Design the axle that carries one wheel of a rope trolley. There are two in each, so 40,000 a year.

Start from the body's rear face, z = 0. The rear cheek runs from 0 to 4 mm and the front one from 24 to 28 mm, both in aluminium with 10 mm holes in line. The rear hole has a 0.4 mm countersink at 45°. Between the cheeks sits a bearing inner ring, 10 mm bore and 20 mm long. The axle must pull both cheeks tight on that ring, so that the ring can't turn. A plain M8 washer, 8.4 x 16 x 1.6 mm, lies on the front face. Openings in the cheeks begin 9.3 mm from the axis.

The wheel loads the middle 13 mm of the ring with 5 kN in service and 12 kN at the breaking load. Nothing may stick out more than 7 mm from either face, and users must not be able to undo it with hand tools. It stays outdoors in all weather.

Hand tools must not undo it, which rules out a nut; the axle is a rivet. Stainless 304 resists weather and is ductile enough to form. It is cold headed from wire, its tail turned and its shank ground, and the front head is formed orbitally at assembly.

The shank is 9.98 mm, a sliding fit in the ring. At 12 kN it sees 6,000 / 78.2 = 77 MPa in shear. The ring round it is nearly three times as stiff and takes most of the bending.

The rear flange is 17 mm across, so it spreads the clamping but stays inside the cheek's openings. The 0.4 mm radius under it sits in the countersink.

In front, a 1 mm cone leads down to an 8 mm tail. It ends at 27.5 mm, 0.5 mm short of the washer. A shoulder that reached the washer would stop the head from drawing the cheeks tight. Each end stands 4.6 mm proud.

The part in OpenSCAD (millimetres):

```openscad
// Axle. As riveted; z = 0 under the flange of the rear head.

$fn = 96;

WIDTH = 28;
BEARING_BORE = 10;
WASHER_T = 1.6;
SHANK_D = BEARING_BORE - 0.02;  // slides in the inner ring IR 10x14x20
TAIL_D = 8;
CONE_L = 1;
DRAW = 0.5;
SHANK_L = WIDTH - DRAW - CONE_L;
FLANGE_D = 17;
FLANGE_T = 1.6;
FLANGE_R = 0.4;
HEAD_D = 11.7;
HEAD_TOP_D = 7.4;
HEAD_H = 3;
HEAD_CHAMFER = 1.6;

rear = -FLANGE_T - HEAD_H;
seat = WIDTH + WASHER_T;
top = seat + HEAD_H;
head_angle = atan((HEAD_D - HEAD_TOP_D) / 2 / HEAD_H);  // flank of the rear head to the axis

// Points of an arc of radius FLANGE_R about c, from angle a to angle b
function arc(c, a, b, steps = 12) = [
    for (i = [0 : steps])
        let (t = a + (b - a) * i / steps)
        c + FLANGE_R * [cos(t), sin(t)]
];

module axle() {
    rotate_extrude()
        polygon(concat(
            [[0, rear], [HEAD_TOP_D / 2, rear]],
            // rear head into flange
            arc([HEAD_D / 2 + FLANGE_R * (1 / cos(head_angle) - tan(head_angle)), -FLANGE_T - FLANGE_R],
                180 - head_angle, 90),
            // rim of the flange
            arc([FLANGE_D / 2 - FLANGE_R, -FLANGE_T + FLANGE_R], -90, 0),
            arc([FLANGE_D / 2 - FLANGE_R, -FLANGE_R], 0, 90),
            // flange into shank
            arc([SHANK_D / 2 + FLANGE_R, FLANGE_R], 270, 180),
            [
                [SHANK_D / 2, SHANK_L], [TAIL_D / 2, SHANK_L + CONE_L], [TAIL_D / 2, seat],
                [HEAD_D / 2, seat], [HEAD_D / 2, top - HEAD_CHAMFER], [HEAD_TOP_D / 2, top], [0, top]
            ]
        ));
}

axle();
```
